On top of a slender 4 mm mast, a drone carries a round satellite receiver of 35 g, 58 mm across, with a flat underside 46 mm wide that sticks on with foam tape. This part joins the two, square to the mast; branches and hands may push on the receiver with 6 N before the mast's pivot gives way, it lives in rain and crop spray, and as it flies, every gram counts. With 5 g for this part the mast rings at 31 Hz, under the rotors' 36 to 69 Hz; more weight would lower that, and saving all 5 g would raise it only to about 33 Hz. The yearly need is 600.

Everything here is round about the mast's axis, so it is turned from 6061-T6 bar, drilled, parted off and faced on top. Bore and face then come out square to each other without any adjustment.

The tape needs area and the mast needs depth, and the metal between them can go. A disc 22 mm across and 2 mm thick gives the tape about 380 mm². A 9 mm stem holds the mast. A cone 4 mm high joins them, which supports the disc's rim without a solid cylinder's weight. The whole part is 12 mm high.

The bore is 4.1 mm, which leaves 0.05 mm all round for adhesive, and 8 mm deep, twice the mast's diameter, so a 6 N push can't rock it loose. It is blind: the mast lands on its floor, which sets the height, and 4 mm of metal above keeps rain out of the joint. Anodising takes care of the spray.

CAD program (CadQuery, mm):

```python
"""Antenna seat."""

import cadquery as cq

MAST_D = 4
SEAT_D = 22
SEAT_H = 12
SEAT_DEPTH = 8

SEAT_STEM, SEAT_T, SEAT_CONE = 9, 2, 4

bore = MAST_D / 2 + 0.05
seat = (
    cq.Workplane("XZ")
    .polyline([
        (bore, 0),
        (SEAT_STEM / 2, 0),
        (SEAT_STEM / 2, SEAT_H - SEAT_T - SEAT_CONE),
        (SEAT_D / 2, SEAT_H - SEAT_T),
        (SEAT_D / 2, SEAT_H),
        (0, SEAT_H),
        (0, SEAT_DEPTH),
        (bore, SEAT_DEPTH),
    ])
    .close()
    .revolve(360, (0, 0, 0), (0, 1, 0))
)

result = seat
```
